The free end of a vacuum's brush roller needs a stub to turn on.

- Roller core: PC-ABS, with a bore of 17.0 mm at the mouth that narrows 0.5 degrees a side. Datum: the core's end face.
- Four channels for bristles and rubber blades end at that face; they reach 28 mm across.
- Pin: steel, 3 by 10 mm, on the axis. It carries a ball bearing 3 wide, whose inner side is 2.1 mm outside the datum.
- A fixed end cap faces the roller there, also 2.1 mm out.
- Speed is 1,200 rpm. A jam puts up to 16 N on the bearing.
- Hair and wet dust. The joint to the core is permanent.
- 300,000 a year.

The plug is moulded in the same PC-ABS as the core, so the two can be welded.

Its spigot is 17.05 mm at the flange and tapers with the bore, which gives an even press of 0.05 mm and centres the pin before the weld. It is 5.4 mm long.

The flange, 30 mm across, covers the channels' ends and closes them to hair. At 1.6 mm thick it leaves 0.5 mm to the end cap and bearing.

The pin sits 6.5 mm deep in a blind hole of 2.97 mm, and 3.5 mm stands out for the bearing. With 16 N acting 2 mm outside the plug, the peak pressure in the hole is about 5 MPa.

A solid spigot would sink and pull the hole out of round. A ring-shaped recess 5.2 mm deep leaves a wall of 1.6 mm outside and 1.7 mm round the pin. The hub runs on 0.8 mm past the spigot, which leaves 1.3 mm behind the hole.

The part in build123d (millimetres):

```python
"""Roller plug. z 0 is the flange's outer face and z points into the core, whose end face lies at z 1.6."""

import math
from build123d import *

DRAFT = 0.7
CORE_R = 11


def disc(d, *centres):
    with BuildSketch() as s:
        with Locations(*(centres or [(0, 0)])):
            Circle(d / 2)
    return s.sketch


def prism(sketch, a, b, draft=None, along="z"):
    """The sketch drawn from level a to level b, narrowing by draft. Along x a sketch is (y, z), along y it is (x, z)."""
    plane, sign = {"x": (Plane.YZ, 1), "y": (Plane.XZ, -1), "z": (Plane.XY, 1)}[along]
    base, way = plane.offset(sign * a), plane.z_dir * math.copysign(1, sign * (b - a))
    draft = (DRAFT if abs(b - a) > 3 else 0) if draft is None else draft
    bodies = []
    for face in sketch.faces():
        body = extrude(base * face, amount=abs(b - a), dir=way, mode=Mode.PRIVATE).solid()
        sides = [f for f in body.faces() if abs(f.normal_at().dot(way)) < 1e-3]
        bodies.append(body.draft(sides, Plane(base.origin, z_dir=way), draft) if draft else body)
    return Part(Compound(bodies).wrapped)


def pad(sketch, a, b, draft=None, along="z"):
    add(prism(sketch, a, b, draft, along))


def pocket(sketch, a, b, draft=None, along="z"):
    add(prism(sketch, a, b, draft, along), mode=Mode.SUBTRACT)


def holes(d, centres, a, b, along="z"):
    pocket(disc(d, *centres), a, b, 0, along)


with BuildPart() as p:
    pad(disc(30), 0, 1.6)
    pad(disc(2 * CORE_R - 4.95), 1.6, 7, 0.5)
    pad(disc(6.2), 7, 7.8)
    pocket(disc(2 * CORE_R - 8.2) - disc(6.4), 7, 1.8)
    holes(2.97, [(0, 0)], 0, 6.5)

result = p.part
```
